- Purpose: hold a rolling carriage at home by a hand-set pin, and catch it when it has been drawn out 380 mm.
- Datum: the flat steel end face of the carriage's cross tube, to which the tab is joined.
- Rail: 2 to 82 mm out from the datum, its top 18 mm below the tab. Its 13 mm pin hole is 42 mm out.
- Pin: 12 mm diameter, 45 mm long under a 20 mm shoulder that rests on the tab.
- Catch: a plate 82 to 90 mm out from the datum. Its near face is 405 mm along the rail from the pin hole, and it stands 28 mm above the rail.
- Load: 500 N along the rail, at pin or catch.
- 40 a year, under paint mist and solvent drips.

The carriage may travel 380 mm, and the catch lies 405 from the pin's home, so the tab's side must stand 25 mm from its hole. That fixes the width at 50. It reaches 93 mm out, 3 past the catch plate, so the whole plate thickness takes the knock.

I cut it from 10 mm mild steel plate by laser: one outline, one hole, no bend. From 18 mm above the rail its upper face comes level with the catch's top, so the full edge makes contact. The pin still enters the rail by 45 − 10 − 18 = 17 mm. The 12.5 mm hole lets it drop in by hand.

At the catch, 500 N act 86 mm from the weld, or 43 N m. Corners have a 3 mm radius, for hands and paint. The two at the root leave 44 mm of it on the end face, where the section modulus is 10 × 44² / 6 = 3,227 mm³, so the root sees 13 MPa; mild steel yields at 235.

CAD program (FreeCAD, mm):

```python
"""Latch tab. x runs along the rail from the pin hole; y points outward from the carriage's middle, so the datum face is at y = 528; z = 0 is the tab's underside."""

import FreeCAD as App
import Part
from FreeCAD import Vector

RAIL_Y = 570
RAIL_W = 80
TAB_W = 50
PULL_STOP_T = 8
CAR_HALF = 525

y0 = CAR_HALF + 3
y1 = RAIL_Y + RAIL_W / 2 + PULL_STOP_T + 3

tab = Part.makeBox(TAB_W, y1 - y0, 10, Vector(-TAB_W / 2, y0, 0))
corners = [e for e in tab.Edges if e.BoundBox.ZLength > 5]
tab = tab.makeFillet(3, corners)
tab = tab.cut(Part.makeCylinder(12.5 / 2, 12, Vector(0, RAIL_Y, -1)))

result = tab
Part.show(result)
```
